Please design the body of a mini air gripper: cylinder, jaw bearings and mount. Datum: centre of the mounting face, Z toward the jaws.

- Two 6.45 mm pistons, 4.3 mm long, slide along X at Z 8.1. Their outer ends travel from X 4.5 to 6.5 each side. Each has a 1 mm O-ring, 1.8 mm from its inner end, in a 4.75 mm groove. Air enters between them, 8 bar at most.
- Two jaws, 3.8 mm thick, turn on 1.5 x 10 mm dowels at X ±5.75, Z 17.1. They stop against the body at X 5.5 (Z 11 to 13.5) when open, and at X 3.5 (Z 22 to 23) when shut.
- A 3.4 mm spring joins them at Z 20.5 and bows down slightly.
- Mounting: M8 x 0.75 stem, brackets 1.5 to 6 mm, nut 2.7 mm; or one M4 cross screw. M5 air fitting in the stem's end.
- A 4 mm round switch lies near the pistons.

2,000 a year, for hard hire use.

The bore, pivots and stem must keep their places through knocks, so they share one piece of 6061-T6, milled from flat bar with the stem turned on it. The stem has no joint to leak or loosen. The block is 17.2 x 10 x 23.3 mm.

The bore is 6.5 mm. Where the jaw slots cut it, it opens to 6.9 mm, so the O-ring passes their edges unsqueezed; a cone then leads it in. The slots are 4 mm wide, with floors at X 5.5 and 3.5 as the two stops. Pin holes of 1.48 mm grip the dowels in 3 mm cheeks.

The switch groove leaves 0.7 mm of wall to the bore, and 0.5 mm at the widened ends, which hold no pressure. The 1.5 mm air duct sits 0.4 mm off centre, which leaves 0.8 mm beside that groove. The M4 hole fits between bore and spring passage, 0.8 mm above the bore. The passage is 4.4 mm high, with 0.8 mm under the spring for its bow. A 12.2 mm stem takes the 6 mm bracket and nut with 3.5 mm over.

The model, in FreeCAD:

```python
"""Body. Cylinder, fork and mounting shank in one. Origin: the middle of the block's underside."""

from math import radians, tan
import FreeCAD as App
import Part
from FreeCAD import Vector

BODY_W, BODY_D, BODY_H = 17.2, 10, 23.3
BODY_CORNER = 1.1
EDGE_BREAK = 0.15
CROSS_D, CROSS_Z = 4.5, 14.4  # ISO 273 clearance for an M4 fixing screw
SHANK_D = 8
SHANK_L = 12.2
SHANK_CHAMFER = 0.6
GROOVE_D, GROOVE_MOUTH = 4.1, 2.6  # standard C-slot for a 4 mm round cylinder switch
GROOVE_Y, GROOVE_Z = -3.2, 3  # leaves 0.7 of wall to the bore
LIP_BREAK = 0.1
SLOT_W = 4
LEDGE_X = 5.5  # floor of the slot behind the tail, which is the open stop
WEB_X, WEB_Z = 3.5, 14.1  # its deeper floor behind the hub, which is the closed stop
PORT_D = 5
PORT_DEPTH = 6.6
PORT_CORE_D, PORT_CORE_DEPTH = 4.2, 8
PORT_MOUTH_D = 5.2
DUCT_D, DUCT_Y = 1.5, 0.4  # set back to leave 0.8 of wall behind the C-slot
BORE_D, BORE_Z = 6.5, 8.1  # H7
ENTRY_D = 6.9  # the bore's slotted ends are wider, so that a seal passes their edges uncut
ENTRY_X = 5.4  # where a cone leads the seal into the bore
LEAD_W, LEAD_ANGLE = 0.25, 30  # that cone and the other lead-ins
LEAD_L = LEAD_W / tan(radians(LEAD_ANGLE))
PIVOT_X, PIVOT_Z = 5.75, 17.1
PIN_SEAT_D = 1.48  # 0.012 to 0.028 tight in both cheeks
PIN_MOUTH_D = 2.1
SPRING_Z = 20.5
SEAT_H = 3.6
WAY_W, WAY_H = 3.8, 4.4  # its oblong passage through the web
WAY_Z = SPRING_Z - 0.3  # 0.8 of room under the spring, which bows down as its seats tilt
WAY_LEAD_Z = WAY_Z - (WAY_H - WAY_W) / 2 - LEAD_W

X, Y, Z = Vector(1, 0, 0), Vector(0, 1, 0), Vector(0, 0, 1)


def block_outline():
    """The body's block, seen along the pins."""
    w, y = BODY_W / 2, -BODY_D / 2
    points = [
        Vector(-w, y, 0),
        Vector(w, y, 0),
        Vector(w, y, BODY_H - BODY_CORNER),
        Vector(w - BODY_CORNER, y, BODY_H),
        Vector(-w + BODY_CORNER, y, BODY_H),
        Vector(-w, y, BODY_H - BODY_CORNER),
    ]
    return Part.Face(Part.makePolygon(points + points[:1]))


def oblong(x, length, low, high, width):
    """An upright slot along X, with its arcs centred at the heights low and high."""
    r = width / 2
    a, b = Vector(x, -r, low), Vector(x, r, low)
    c, d = Vector(x, r, high), Vector(x, -r, high)
    wire = Part.Wire([
        Part.Arc(a, Vector(x, 0, low - r), b).toShape(),
        Part.LineSegment(b, c).toShape(),
        Part.Arc(c, Vector(x, 0, high + r), d).toShape(),
        Part.LineSegment(d, a).toShape(),
    ])
    return Part.Face(wire).extrude(X * length)


block = block_outline().extrude(Y * BODY_D)
rims = [
    e for e in block.Edges
    if all(abs(v.Y - e.Vertexes[0].Y) < 1e-6 for v in e.Vertexes)
]
block = block.makeChamfer(EDGE_BREAK, rims)

# Shank, air port and the duct up to the bore
tip = Vector(0, 0, -SHANK_L)
shank = Part.makeCylinder(SHANK_D / 2, SHANK_L, tip)
shank = shank.makeChamfer(
    SHANK_CHAMFER, [e for e in shank.Edges if abs(e.CenterOfMass.z + SHANK_L) < 1e-6]
)
body = block.fuse(shank).removeSplitter()
for tool in (
    Part.makeCylinder(PORT_D / 2, PORT_DEPTH, tip),
    Part.makeCone(PORT_MOUTH_D / 2, PORT_D / 2, (PORT_MOUTH_D - PORT_D) / 2, tip),
    Part.makeCylinder(PORT_CORE_D / 2, PORT_CORE_DEPTH, tip),
    Part.makeCylinder(DUCT_D / 2, SHANK_L + BORE_Z, tip + Y * DUCT_Y),
):
    body = body.cut(tool)

# Piston bore, spring passage and C-slot, from side to side
side = -BODY_W / 2
way_rise = (WAY_H - WAY_W) / 2
lip = GROOVE_MOUTH / 2 + LIP_BREAK
lip_points = [
    Vector(side, -BODY_D / 2 + lip, GROOVE_Z),
    Vector(side, -BODY_D / 2, GROOVE_Z + lip),
    Vector(side, -BODY_D / 2 - lip, GROOVE_Z),
    Vector(side, -BODY_D / 2, GROOVE_Z - lip),
]
groove = Part.makeCylinder(GROOVE_D / 2, BODY_W, Vector(side, GROOVE_Y, GROOVE_Z), X).multiFuse([
    Part.makeBox(
        BODY_W, GROOVE_D, GROOVE_MOUTH,
        Vector(side, GROOVE_Y - GROOVE_D, GROOVE_Z - GROOVE_MOUTH / 2),
    ),
    Part.Face(Part.makePolygon(lip_points + lip_points[:1])).extrude(X * BODY_W),
]).removeSplitter()
body = body.cut(Part.makeCylinder(BORE_D / 2, BODY_W, Vector(side, 0, BORE_Z), X))
body = body.cut(oblong(side, BODY_W, WAY_Z - way_rise, WAY_Z + way_rise, WAY_W))
body = body.cut(groove)

# In each side: the stepped jaw slot, the bore's entry, and lead-ins for jaw, seal and spring
slot_parts = []
for floor, end in ((LEDGE_X, BORE_Z), (WEB_X, WEB_Z)):
    slot_parts.append(oblong(floor, BODY_W / 2 - floor, end, BODY_H, SLOT_W))
lead_points = [
    Vector(BODY_W / 2 - LEAD_L, -SLOT_W / 2, BORE_Z),
    Vector(BODY_W / 2, -SLOT_W / 2 - LEAD_W, BORE_Z),
    Vector(BODY_W / 2, SLOT_W / 2 + LEAD_W, BORE_Z),
    Vector(BODY_W / 2 - LEAD_L, SLOT_W / 2, BORE_Z),
]
slot_parts.append(Part.Face(Part.makePolygon(lead_points + lead_points[:1])).extrude(Z * BODY_H))
slot_parts.append(
    Part.makeCylinder(ENTRY_D / 2, BODY_W / 2 - ENTRY_X, Vector(ENTRY_X, 0, BORE_Z), X)
)
for mouth, height, diameter in ((ENTRY_X, BORE_Z, ENTRY_D), (WEB_X, WAY_LEAD_Z, SEAT_H)):
    slot_parts.append(
        Part.makeCone(
            diameter / 2 - LEAD_W, diameter / 2, LEAD_L, Vector(mouth - LEAD_L, 0, height), X
        )
    )
slot = slot_parts[0].multiFuse(slot_parts[1:]).removeSplitter()
body = body.cut(slot)
body = body.cut(slot.rotated(Vector(0, 0, 0), Z, 180))

# Pin seats and cross hole, chamfered on both faces
for x, z, diameter, mouth_d in (
    (-PIVOT_X, PIVOT_Z, PIN_SEAT_D, PIN_MOUTH_D),
    (PIVOT_X, PIVOT_Z, PIN_SEAT_D, PIN_MOUTH_D),
    (0, CROSS_Z, CROSS_D, CROSS_D + 2 * EDGE_BREAK),
):
    front, back = Vector(x, -BODY_D / 2, z), Vector(x, BODY_D / 2, z)
    body = body.cut(Part.makeCylinder(diameter / 2, BODY_D, front, Y))
    for point, inward in ((front, Y), (back, -Y)):
        body = body.cut(
            Part.makeCone(mouth_d / 2, diameter / 2, (mouth_d - diameter) / 2, point, inward)
        )

result = body.removeSplitter()
Part.show(result)
```
